A palletizing arm stands on a post hidden inside a sheet cabinet. This note is about the post.

Take its axis as x = y = 0 and the top of the floor plate as z = 0. It is welded to a foot plate whose top lies at z = 20 and to a cap plate whose underside lies at z = 1,052. Gussets 10 thick and 220 high stand on the foot against its front and rear faces, at y = ±85.

The rear face carries a switchgear panel on M6 screws at y = 19, z = 280, 520 and 760. The front face carries an air manifold on M6 at y = ±50, z = 560.

Keep 30 mm clear round the floor anchors at x = ±85, y = ±162. The cabinet is 386 wide inside.

The arm loads the post with up to 1.8 kN m from any side, and its tip, 1.9 m out, should not sway by more than 0.5 mm on the post's account. 300 a year.

Sway decides this part, not strength. A square hollow section of 250 × 250 × 10 mm has a second moment of about 8.85 × 10⁷ mm⁴ both ways. Over its 1,032 mm length, 1.8 kN m turns the top by 1.8 × 10⁶ × 1,032 / (210,000 × 8.85 × 10⁷) = 0.0001 rad, or 0.2 mm at the arm's tip. The stress is only 2.5 MPa.

The faces at ±125 mm stay 37 mm from the anchors' centres, so a socket fits.

S235 section is bought in lengths, sawn square and welded at both ends; no plate has to be folded or seamed. The 10 mm wall is thick enough to tap M6 directly: three threads in the rear face and two in the front, all drilled from outside. Nobody has to reach inside for a nut.

The part in FreeCAD (millimetres):

```python
"""Column."""

import FreeCAD as App
import Part
from FreeCAD import Vector

SHEET = 2
HEIGHT = 1100
HEAD_Z = HEIGHT - SHEET
COLUMN = 250
COLUMN_WALL = 10
COLUMN_FOOT_T = 20
CAP_T = 20
SHIM = (45, 2)
HEAD_T = 24
MOUNT_LIP = 30
MOUNT_COLUMN_Z = (280, 520, 760)
MANIFOLD_Z, MANIFOLD_SCREWS = 560, 100


def bore(d, depth, spot, direction):
    """A plain hole down from a spot."""
    return Part.makeCylinder(d / 2, depth, spot, direction)


CAP_Z = HEAD_Z - HEAD_T - SHIM[1]
COLUMN_Z = (COLUMN_FOOT_T, CAP_Z - CAP_T)
COLUMN_REAR_SPOTS = [(MOUNT_LIP - 11, z) for z in MOUNT_COLUMN_Z]
COLUMN_FRONT_SPOTS = [(i * MANIFOLD_SCREWS / 2, MANIFOLD_Z) for i in (-1, 1)]


def rounded_bar(width, radius):
    """A square bar over the column's height, its upright edges rounded."""
    bar = Part.makeBox(width, width, COLUMN_Z[1] - COLUMN_Z[0], Vector(-width / 2, -width / 2, COLUMN_Z[0]))
    return bar.makeFillet(radius, [e for e in bar.Edges if e.BoundBox.ZLength > 1])


def make_column():
    column = rounded_bar(COLUMN, 2 * COLUMN_WALL)
    column = column.cut(rounded_bar(COLUMN - 2 * COLUMN_WALL, COLUMN_WALL))
    for side, spots in ((1, COLUMN_REAR_SPOTS), (-1, COLUMN_FRONT_SPOTS)):
        for y, z in spots:
            column = column.cut(bore(6, COLUMN_WALL, Vector(side * COLUMN / 2, y, z), Vector(-side, 0, 0)))
    return column


result = make_column()
Part.show(result)
```
